Six pivots in each breaker need the same pin, 9,000 a year. Three hold a rocker in an aluminium fork; three join the rocker's end to a steel clevis on the insulating rod.

Both forks are 36 wide over their outer faces, with 12 mm bores and a slot of 10.6 in the middle. The rocker in the slot is 10 thick. At the fork it turns on a bush lined with PTFE, at the clevis directly on the pin. It swings about 7° at each operation.

The fork carries the most: 2.7 kN from the rod and 3.3 kN from the links, 6 kN in all, across the pin. The closing blow may double that for an instant.

The pin must not creep out under these shocks. When a fitter changes a pole on site, he has to draw the clevis pin to one side with simple tools and put it back.

A headed pin with a clip goes in from one side and comes out the same way, which the pole change asks for. It is turned from 42CrMo4, hardened to 48 HRC and ground to 11.97, because a lined bush wears quickly on a soft or rough pin.

Taken as a beam across the fork, the pin bends with 6,000 N × (10 + 2 × 12.7) mm / 8 = 26.6 N m, about 160 MPa. A doubled blow brings 320, far below what the hardened steel bears. Shear over two sections is 27 MPa.

The head is 16 across and 2.5 thick. At the other end, a groove 10 across takes an E-clip. It starts 36.1 from the fork's face on the head's side, so it lies outside the fork and doesn't weaken the loaded length. The pin is 43 long in all.

CAD program (OpenSCAD, mm):

```openscad
// Fork pin.

$fn = 96;

SLIP_FIT = 0.03;
PIN_D = 12;
FORK_HALF = 18;

stock = 0;
d = PIN_D;
play = SLIP_FIT;
grip = 2 * FORK_HALF;
clip = 10;
clip_thickness = 1.2;  // DIN 6799

r = (d - play) / 2;
fillet_r = 0.5 - stock / 2;

// The corners of a DIN 6799 groove in a turned profile.
function groove(shaft_d, clip, start) =
    let (end = start + clip_thickness + 0.05)
    [[shaft_d / 2, start], [clip / 2, start], [clip / 2, end], [shaft_d / 2, end]];

// The fillet between head and shank.
function head_fillet() =
    [for (a = [270:-5:180])
        [r + stock + fillet_r * (1 + cos(a)), -0.5 + fillet_r * (1 + sin(a))]];

// Revolves [radius, height] corners about z.
module turned(profile) {
    rotate_extrude() polygon(profile);
}

turned(concat(
    [[0, -3], [d / 2 + 1.5, -3], [d / 2 + 2, -2.5], [d / 2 + 2, -0.5]],
    head_fillet(),
    groove(2 * (r + stock), clip, grip + 0.1),
    [[r + stock, grip + 3.5 - stock], [r - 0.5, grip + 4], [0, grip + 4]]
));
```
